Seal a rigid cast cover to the side of a robot's upper arm, against hosing and oily coolant.

Origin: the elbow axis on the arm's machined land, v toward the elbow's end, u across. The cover's rim is the taut line round two circles, radius 63 at (0, 0) and 60 at (0, −215). The pocket that it closes has a radius of 55.5 at the elbow axis and 49 at the other end. Between them its edge curves inward round four screws, with a radius of 16 about (±62, −62) and 17 about (±62, −152).

The screws are M5 at (±54, −56) and (±52.5, −154), and M3 at (13, 57.5) and (14, −267). The arm's other side is the mirror image. With two to a robot, we use 800 a year.

Both faces are machined and stiff, so a thin solid rubber works: 1 mm nitrile, which stands oil and water. The screws squeeze it to 0.8 mm, a fifth of its thickness.

It is cut flat from sheet. As cut, the outline stays 0.2 mm inside the cover's rim. Rubber keeps its volume, though: under the cover's 6 mm wide face the squeeze pushes it out by about 0.7 mm, so a thin dark edge shows, about 0.5 mm proud of the rim. The seal doesn't suffer. The opening is 0.5 mm smaller all round than the nominal pocket, so the rubber covers the land right to its inner edge.

At the elbow end the band is 62.8 − 55 = 7.8 mm wide. Round the M5 screws it swells inward with the land and keeps at least 4.8 mm of rubber between hole and pocket.

Holes of 5.5 and 3.4 mm clear the screws. The two end holes are off centre, but the sheet has no front or back, so the same gasket turned over fits the other side.

The part in FreeCAD (millimetres):

```python
"""Arm gasket."""

import math
import FreeCAD as App
import Part
from FreeCAD import Vector

GASKET = 1
CLEAR = {3: 3.4, 4: 4.5, 5: 5.5, 6: 6.6, 8: 9}
BELT_CENTRES = 215
ARM_COVER = [(0, 0, 63), (0, -BELT_CENTRES, 60)]  # about J3, along the belt
ARM_COVER_BIG = [(x * w, z) for w, z in ((54, -56), (52.5, -154)) for x in (-1, 1)]
ARM_COVER_SMALL = [(13, 57.5), (14, -267)]
ARM_POCKET = [(0, 0, 55.5), (-62, -62, -16), (-62, -152, -17), (0, -BELT_CENTRES, 49), (62, -152, -17), (62, -62, -16)]


def outline(circles, inset=0):
    """The taut line round circles (x, y, r), counter-clockwise; a negative r is a hollow."""
    circles = [(Vector(x, y, 0), r - inset) for x, y, r in circles]
    runs = []
    for (a, ra), (b, rb) in zip(circles, circles[1:] + circles[:1]):
        way = math.atan2(b.y - a.y, b.x - a.x) + math.asin((ra - rb) / (b - a).Length)
        out = Vector(math.sin(way), -math.cos(way), 0)
        runs.append((a + out * ra, b + out * rb, way, b, rb))
    edges = []
    for (p, q, way, centre, r), (then, _, next_way, _, _) in zip(runs, runs[1:] + runs[:1]):
        turn = (next_way - way) % (2 * math.pi)
        if r < 0:
            turn -= 2 * math.pi  # a hollow is passed clockwise
        half = way + turn / 2
        middle = centre + Vector(math.sin(half), -math.cos(half), 0) * r
        edges += [Part.LineSegment(p, q).toShape(), Part.Arc(q, middle, then).toShape()]
    return Part.Wire(edges)


def plate(face, thickness, *holes):
    """A flat piece with groups of holes (diameter, spots)."""
    flat = face.extrude(Vector(0, 0, thickness))
    drills = [Part.makeCylinder(d / 2, thickness + 2, Vector(x, y, -1)) for d, spots in holes for x, y in spots]
    return flat.cut(drills)


def shape(circles, inset=0):
    return Part.Face(outline(circles, inset))


def make_arm_gasket():
    return plate(shape(ARM_COVER, 0.2).cut(shape(ARM_POCKET, 0.5)), GASKET, (CLEAR[5], ARM_COVER_BIG), (CLEAR[3], ARM_COVER_SMALL))


result = make_arm_gasket()
Part.show(result)
```
